Where a robot arm turns on its base, a seam of 0.5 mm, give or take 0.25 mm, has to be kept free of dust and splashed coolant. The turning housing has a groove in its underside, 2.5 mm wide and 2.5 mm deep, with a middle diameter of 168 mm; opposite lies the base's flat top face. The joint turns a full turn either way at up to 120°/s. A torque sensor beside the seam feels all friction in it, and the arm must still notice a light push of a hand, so drag has to stay under 1 Nm. We need 800 a year.

The drag limit rules out an O-ring, which would be squeezed hard between the faces and would feel every change in the gap. A thin bending lip presses lightly and follows the seam.

I mould it in soft nitrile rubber, 55 Shore, which stands coolant and grease. A square foot of 1.5 mm is bonded to the groove's floor, against its inner wall. From the foot's inner edge a lip leans outward on a root 0.75 mm wide. It stands 3.5 mm high when free, while the opposite face is 3 mm from the floor, so it is bent by 0.5 mm, and by 0.25 to 0.75 mm over the tolerance. The groove leaves the lip room to fold without being pinched.

At an estimated 0.035 N/mm round 530 mm, and a friction of 0.3 with grease, the drag is 0.035 × 530 × 0.3 × 0.084 = 0.5 Nm. That remains to be measured.

The model, in CadQuery:

```python
"""Seam seal 168. 55 Shore. Drawn with its lip up, and fitted with its lip down. Its foot is bonded to the groove's floor. Its greased lip is drawn into the face across the seam, follows the seam's tolerance, and drags with about 0.5 Nm."""

import cadquery as cq

SEAM_GAP = 0.5  # between two links
SPIGOT_PLAY = 0.12
SEAM_GROOVE, LIP_TRAVEL = (2.5, 2.5), 0.5  # width and depth for a seam's seal, and how far its lip is bent back
SEAL_FOOT, LIP_HINGE, LIP_REACH = 1.5, (0.75, 1.75), 1.65  # that seal's square foot, the width and height of its lip's root, and how far the free lip stands out from the bore


def seam_seal_section(seal):
    """z = 0 is the groove's floor. As on a V-ring, the lip hinges at the inner edge of a stiff foot; it folds into the groove, clear of the groove's outer edge."""
    r, top = (seal - SEAM_GROOVE[0] + SPIGOT_PLAY) / 2, SEAM_GROOVE[1] + SEAM_GAP + LIP_TRAVEL
    (hinge, hinge_at), tip = LIP_HINGE, r + LIP_REACH
    return [(r, 0), (r + SEAL_FOOT, 0), (r + SEAL_FOOT + 0.05, SEAL_FOOT), (r + hinge, hinge_at), (tip, top - 0.7), (tip - 0.3, top), (tip - 0.55, top), (r + 0.05, hinge_at + 0.55)]


section = seam_seal_section(168)

result = cq.Workplane("XZ").polyline(section).close().revolve(360, (0, 0, 0), (0, 1, 0))
```
